If someone slackens the height clamp of a microscope stand, this part must catch the arm; with the clamp open, the arm also turns on it at constant height. It sits at any height on a chromed column 36.9 mm across, directly under a sleeve 62 across whose side lug is level with the sleeve's bottom face, and it is locked by a bought cross knob, 40 across, with a brass-tipped M8 × 15 stud that pushes with 1,560 N at 2.5 N m. The loaded arm weighs 85 N and a person leaning brings that to 185 N; 1,000 a year are needed, for indoor use.

Knob force and friction settle the holding: the brass tip and the opposite wall of the bore each bear 1,560 N, so at a friction of 0.15 they hold 2 × 0.15 × 1,560 = 470 N against 185.

The collar is turned from mild steel bar, cross-drilled, tapped and blackened. Its 37.0 bore slides on the column with 0.1 mm of clearance. At 56 across the wall is 9.5 mm, more than one diameter of M8 thread, and steel suits a thread that is worked at each change of height. The flat top gives the sleeve a broad ring to turn on.

The height is 30, which keeps the collar short and leaves more column for the arm. With the cross hole at mid-height, the 40 mm knob would stand 5 mm above the top face, where the lug could strike it. Setting the knob opposite the work would not be enough: a lug swung clockwise, seen from above, pushes the knob's top the way that unscrews it, and 125 N at 20 mm from the knob's axis equals the 2.5 N m that tightened it. With the height clamp open, the arm could then fall. The cross hole therefore lies 7 mm above the bottom face. The knob's top is 3 mm under the top face, clear of the lug and of the arm's middle link, which hangs 1 mm lower than the lug and sags a little under load. Below the thread 3 mm of steel is left, which is enough because the stud pushes along the hole. The knob reaches 13 mm below the collar; with the collar right down on the column's 25 mm high foot, it still clears the base plate by 12 mm.

The model, in build123d:

```python
"""Collar."""

from build123d import *

EDGE = 0.5
COLUMN_D = 37
COLLAR_D, COLLAR_H = 56, 30
STUD_D, STUD_AT = 8, 7  # low, so that the sleeve's lug and the arm pass over the knob
UP = (Align.CENTER, Align.CENTER, Align.MIN)


def rims(part, z, d=None):
    """The edges that lie at height z; with d, only the circles of that diameter."""
    level = [e for e in part.edges() if abs(e.bounding_box().min.Z - z) < 1e-3 and abs(e.bounding_box().max.Z - z) < 1e-3]
    return [e for e in level if d is None or e.geom_type == GeomType.CIRCLE and abs(2 * e.radius - d) < 1e-3]


with BuildPart() as p:
    Cylinder(COLLAR_D / 2, COLLAR_H, align=UP)
    Hole(COLUMN_D / 2)
    chamfer(rims(p, 0) + rims(p, COLLAR_H), EDGE)
    with Locations(Pos(0, 0, STUD_AT) * Rot(Y=-90)):
        Cylinder(STUD_D / 2, COLLAR_D, align=UP, mode=Mode.SUBTRACT)

result = p.part
```
